- Removable side of the fork that holds a robot's wrist. Datum: wrist axis; u back toward the elbow, y from the arm's middle, z up.
- Wrist: 25 × 37 × 7 bearing on the axis, from y 31.5; its axle passes through to a pulley whose flange starts at y 46.
- Forearm: face y 31.5, ending at u 98; M3 at u 60 and 90, z ±25.5; 4 mm dowels at u 67, z ±14. Outside about 73 wide at u 98, 87 at u 61, 90 from u 36 to the wrist; 59 to 60 high.
- Countershaft: u 46; 5 × 11 × 5 bearing, y 40 to 45.
- Belt idler on an M4 screw, outside, near u 33, z −14.7; adjustable by at least 2 mm up and down.
- Motor plug inside: u 59 to 84, 12 high, 6 deep.
- Peak belt pull 75 N, at y 52, draws both shafts together; idler 50 N.
- 200 a year.

The belt runs outside this cheek, so its bearings see more than the belt's pull: at the wrist 75 × (52 + 35) / 70 = 93 N, with the opposite bearing 35 mm beyond the middle. The two shafts squeeze the plastic between them. Printing the cheek in PETG on its inner face puts both this push and the bending along the layers.

It fills the room from y 31.5 to 45, leaving 1 mm to the pulley's flange, and continues the forearm's rounded outline, which thins it to about 5 mm at the elbow end. The bearing seats are milled after printing; a 20 mm boss brings the small one's face out to y 45.

The idler's screw slides in an upright slot with 6 mm of travel. Its square nut runs in a groove behind, and a jack screw from below, in a second trapped nut, pushes it up. One person can thus set the tension with a key. A pocket clears the motor's plug. A blind 5 mm hole in the upper edge has no function.

CAD program (CadQuery, mm):

```python
"""Forearm cheek. x runs from the elbow's axis toward the wrist's, which lies at x = 217, so u = 217 - x; y and z are as in the brief."""

import math
import cadquery as cq

BOTH = (-1, 1)
FOREARM = 217


def corners_of(wide, high, centre=(0, 0)):
    return [(centre[0] + i * wide / 2, centre[1] + j * high / 2) for i in BOTH for j in BOTH]


CAP_HEAD = 5.5
CLEARANCE = {3: 3.4, 4: 4.5}
SQUARE_NUT = (7, 3.2)
BEARINGS = {6805: (25, 37, 7, 28.8), 685: (5, 11, 5, 6.9), 624: (4, 13, 5, 6.9)}  # bore, outside, width, over the inner ring
DOWEL_HOLE = (4.02, 6.5)
SEAT_TIGHT = 0.06


class Tooth:
    def __init__(self, pitch, back):
        self.pitch = pitch
        self.back = back

    def radius(self, teeth):
        return teeth * self.pitch / math.tau


HTD3 = Tooth(3, 0.8)
JOCKEY_R = BEARINGS[624][1] / 2


class Belt:
    """An endless belt in a plane. Wheels are (x, y, pitch radius), anticlockwise; an idler on its back has a negative radius."""

    def __init__(self, wheels):
        self.wheels = wheels

    def wraps(self):
        """For each wheel: the normal where the belt runs on, the angle of wrap, and the free span that follows."""
        normals, spans = [], []
        for (x0, y0, r0), (x1, y1, r1) in zip(self.wheels, self.wheels[1:] + self.wheels[:1]):
            apart = math.hypot(x1 - x0, y1 - y0)
            normals.append(math.atan2(y1 - y0, x1 - x0) - math.acos((r0 - r1) / apart))
            spans.append(math.sqrt(apart**2 - (r0 - r1) ** 2))
        return [(normals[k - 1], (normals[k] - normals[k - 1]) % math.copysign(math.tau, wheel[2]), spans[k]) for k, wheel in enumerate(self.wheels)]

    def length(self):
        return sum(wheel[2] * wrap + span for wheel, (_, wrap, span) in zip(self.wheels, self.wraps()))


def tensioned(belt_at, length, slack, tight):
    """The belt with its motor or idler moved from slack toward tight until it has its stock length."""
    for _ in range(30):
        middle = (slack + tight) / 2
        slack, tight = (middle, tight) if belt_at(middle).length() < length else (slack, middle)
    return belt_at(round(middle, 2))


CAP_BORE = 32
FOREARM_ROWS = [(85.5, 58, 57, 27), (105, 66, 58, 21), (128, 78, 59, 15), (156, 87, 60, 10), (181, 90, 60, 8)]  # x, wide, high, corner radius
WRIST_FORK = 31.5
BRIDGE_X = 161
FOREARM_CHEEK_X = 119
FOREARM_SIDE = 45
J5_SHAFT_X = 171
J5_TEETH = (54, 14)
J5_BELT = tensioned(lambda z: Belt([(FOREARM, 0, HTD3.radius(J5_TEETH[0])), (J5_SHAFT_X, 0, HTD3.radius(J5_TEETH[1])), (184, -z, -JOCKEY_R - HTD3.back)]), 204, 18, 8)
J5_JOCKEY, J5_JOCKEY_NUT, J5_JACK_NUT = J5_BELT.wheels[2][:2], 40, -25
FOREARM_SCREWS, SCREW_GRIP = corners_of(30, 51, (142, 0)), 7
FOREARM_DOWELS = [(150, -14), (150, 14)]


def block(xs, ys, zs):
    return cq.Workplane("XY", origin=(min(xs), min(ys), min(zs))).box(*(abs(b - a) for a, b in (xs, ys, zs)), centered=False)


def round_y(d, y0, y1, spots):
    return cq.Workplane("XZ", origin=(0, y0, 0)).pushPoints(spots).circle(d / 2).extrude(y0 - y1)


def round_z(d, z0, z1, spot):
    return cq.Workplane("XY", origin=(*spot, z0)).circle(d / 2).extrude(z1 - z0)


def bearing_seat(number, x, y, way, through):
    """A press seat with a lead-in, sunk along y in the sense of way; the shoulder touches the outer ring only."""
    _, out, wide, inner = BEARINGS[number]
    bore = CAP_BORE if number == 6805 else math.ceil((out + inner) / 2)
    r = (out - SEAT_TIGHT) / 2
    profile = [(0, 0), (r + 0.4, 0), (r, 0.4), (r, wide), (bore / 2, wide), (bore / 2, wide + through), (0, wide + through)]
    return (
        cq.Workplane("XY", origin=(x, y, 0))
        .polyline([(u, way * v) for u, v in profile])
        .close()
        .revolve(360, (0, 0, 0), (0, 1, 0))
    )


def section(x, wide, high, corner):
    wire = cq.Workplane("YZ", origin=(x, 0, 0)).rect(wide, high).val()
    return wire.fillet2D(corner, wire.Vertices())


def forearm_skin():
    x, wide, high, corner = FOREARM_ROWS[-1]
    skin = cq.Workplane(obj=cq.Solid.makeLoft([section(*row) for row in FOREARM_ROWS]))
    straight = cq.Workplane(obj=cq.Solid.extrudeLinear(section(*FOREARM_ROWS[-1]), [], cq.Vector(FOREARM - x, 0, 0)))
    half = (
        cq.Sketch()
        .polygon([(-wide / 2, 0), (wide / 2, 0), (wide / 2, high / 2), (-wide / 2, high / 2), (-wide / 2, 0)])
        .vertices(">Y")
        .fillet(corner)
    )
    end = cq.Workplane("YZ", origin=(FOREARM, 0, 0)).placeSketch(half).revolve(180, (0, 0, 0), (1, 0, 0))
    skin = skin.union(straight).union(end)
    for spot in FOREARM_SCREWS:  # swellings round the cheek's screws
        skin = skin.union(round_y(11.6, WRIST_FORK - 4, WRIST_FORK + SCREW_GRIP, [spot]).faces(">Y").edges().fillet(1.5))
    return skin


(x, z), nut, jack_y = J5_JOCKEY, SQUARE_NUT[0] / 2 + 0.1, J5_JOCKEY_NUT - SQUARE_NUT[1] / 2
head_y = WRIST_FORK + SCREW_GRIP
cheek = (
    forearm_skin()
    .intersect(block((FOREARM_CHEEK_X + 0.2, 260), (WRIST_FORK, 50), (-40, 40)))
    .cut(bearing_seat(6805, FOREARM, WRIST_FORK, 1, 10))
    .union(round_y(20, WRIST_FORK, FOREARM_SIDE, [(J5_SHAFT_X, 0)]))
    .cut(bearing_seat(685, J5_SHAFT_X, FOREARM_SIDE, -1, 10))
    # the idler slides here, its square nut in the groove behind
    .cut(cq.Workplane("XZ", origin=(0, WRIST_FORK, 0)).center(x, z).slot2D(10.5, CLEARANCE[4], 90).extrude(WRIST_FORK - 50))
    .cut(block((x - nut, x + nut), (WRIST_FORK, J5_JOCKEY_NUT), (J5_JACK_NUT, z + 6.5)))
    # a jack screw pushes it from below
    .cut(block((x - nut, x + nut), (WRIST_FORK, jack_y + nut), (J5_JACK_NUT, J5_JACK_NUT + SQUARE_NUT[1] + 0.2)))
    .cut(round_z(CLEARANCE[4], z, -35, (x, jack_y)))
    .cut(round_z(5, 25, 35, (196, jack_y)))
    # room for the motor's plug and its wires
    .cut(block((133, BRIDGE_X - 3), (WRIST_FORK, WRIST_FORK + 6), (-6, 6)))
    .cut(round_y(CLEARANCE[3], WRIST_FORK, head_y, FOREARM_SCREWS))
    .cut(round_y(CAP_HEAD + 0.8, head_y, head_y + 10, FOREARM_SCREWS))
    .cut(round_y(DOWEL_HOLE[0], WRIST_FORK - DOWEL_HOLE[1], WRIST_FORK + DOWEL_HOLE[1], FOREARM_DOWELS))
)

result = cheek
```
